The robot's body is a tapering white box round an inner frame, which carries all the real load. You're designing its front, one a year.

Take heights from the floor and the rest from the robot's vertical axis. At height 434 the front stands 269 mm forward and must meet the flat side walls 177 mm out and 242.5 mm forward. At height 983 it stands 139 mm forward and meets them 101 mm out and 132 mm forward. These sizes are to the inner faces of front and walls; the metal lies outside them. A deck closes the top, and a base band laps the bottom edge.

A red indicator lamp sits on the centre line at height 885. It is a standard 22 mm panel device to IEC 60947-5-1 with a key lug, held by a ring nut from behind, and it mustn't turn. People lean on this face and look at it closely.

A sharp corner between front and side would put the weld on the most visible edge. Instead the front carries both corner facets with it, folded back by about 26 degrees, and the seams move round to the side walls. One blank and two bends make the whole face.

It is 1.2 mm DC01, laser-cut and folded to a 1.5 mm inner radius. The frame takes the loads, so the sheet only has to stand up to leaning visitors, and the folds stiffen its long edges. The face leans back by 13 degrees, and its flat middle narrows from 248 to 174 mm.

The lamp's hole is 22.3 mm with a notch 3.2 mm wide at the top, which holds the lug. The free edges stand back 0.07 mm for welding, and the cut edges of the outline are broken 0.3 mm on the outside by hand. The lamp's hole and notch stay as cut, under the lamp's rim.

The model, in CadQuery:

```python
"""Body front."""

import math
import cadquery as cq

SKIN, SKIN_BEND = 1.2, 1.5  # body sheet and its inner radius
SEAM = 0.07  # how far an edge stands back from a weld seam
HEAVY = 4
EDGE_BREAK = 0.3
SIDES = (1, -1)  # left, right
CORNER_SLOPE = 0.5
BODY_RINGS = [(177, 269, 53, 434), (101, 139, 14, 983)]
LAMP_Z = 885
PANEL_HOLE = 22.3
KEY_NOTCH = (3.2, 24.1)


def between(a, b, z):
    """The point at height z on the line from a to b; the height is the last coordinate."""
    return tuple(p + (q - p) * (z - a[-1]) / (b[-1] - a[-1]) for p, q in zip(a, b))


def ring(wide, deep, corner, z):
    """The eight corners of a plan, anticlockwise from the right end of the front."""
    half = [(corner - wide, -deep), (wide - corner, -deep), (wide, corner * CORNER_SLOPE - deep), (wide, deep - corner * CORNER_SLOPE)]
    return [cq.Vector(s * x, s * y, z) for s in SIDES for x, y in half]


def facet(low, high, k):
    return [low[k % 8], low[(k + 1) % 8], high[(k + 1) % 8], high[k % 8]]


BODY = [ring(*r) for r in BODY_RINGS]


def sides_of(points):
    return list(zip(points, [*points[1:], points[0]]))


def normal(flat):
    return (flat[1] - flat[0]).cross(flat[2] - flat[1]).normalized()


def inset(flat, gaps):
    """The corners of a flat whose sides stand back by these gaps."""
    inward = [normal(flat).cross(b - a).normalized() for a, b in sides_of(flat)]
    corners = []
    for k, point in enumerate(flat):
        m, n, d, e = inward[k - 1], inward[k], gaps[k - 1], gaps[k]
        c = m.dot(n)
        corners.append(point + (m * (d - c * e) + n * (e - c * d)) * (1 / (1 - c**2)))
    return corners


def plate(outline, cuts):
    """A flat of the sheet, with a break on the outer face's edges along these sides."""
    up = normal(outline)
    plane = cq.Plane(outline[0], outline[1] - outline[0], up)
    points = [plane.toLocalCoords(p).toTuple()[:2] for p in outline]
    flat = cq.Workplane(plane).polyline(points).close().extrude(SKIN)
    edges = []
    for k in cuts:
        a, b = sides_of(outline)[k]
        middle = (a + b) * 0.5 + up * SKIN
        edges.append(flat.edges(cq.selectors.NearestToPointSelector(middle.toTuple())).val())
    return flat.newObject(edges).chamfer(EDGE_BREAK)


# The front and one corner flat, which hangs on it by a bend
front, side = facet(*BODY, 0), facet(*BODY, 1)
up = normal(front)
angle = up.getAngle(normal(side))
back = SKIN_BEND * math.tan(angle / 2)
front_outline = inset(front, (SEAM, back, SEAM, back))
side_outline = inset(side, (SEAM, SEAM, SEAM, back))

a, b = front[1], front[2]
along = (b - a).normalized()
start = max((p - a).dot(along) for p in (front_outline[1], side_outline[0]))
end = min((p - a).dot(along) for p in (front_outline[2], side_outline[3]))
bend = (
    cq.Workplane(cq.Plane(a + up.cross(along) * back, along, along.cross(up)))
    .moveTo(start, 0)
    .rect(end - start, SKIN, centered=False)
    .revolve(math.degrees(angle), (0, -SKIN_BEND), (1, -SKIN_BEND))
)

wing = plate(side_outline, (0, 1, 2)).union(bend)
panel = plate(front_outline, (0, 2)).union(wing).union(wing.mirror("YZ"))

# Lamp hole with the key notch of IEC 60947-5-1
deep = between(*BODY_RINGS, LAMP_Z)[1]
lamp = cq.Plane(cq.Vector(0, -deep, LAMP_Z) + up * SKIN, (1, 0, 0), up)
wide, across = KEY_NOTCH
reach = across - PANEL_HOLE / 2
hole = cq.Workplane(lamp).circle(PANEL_HOLE / 2).extrude(HEAVY, both=True)
notch = cq.Workplane(lamp).center(0, reach / 2).rect(wide, reach).extrude(HEAVY, both=True)

result = panel.cut(hole.union(notch))
```
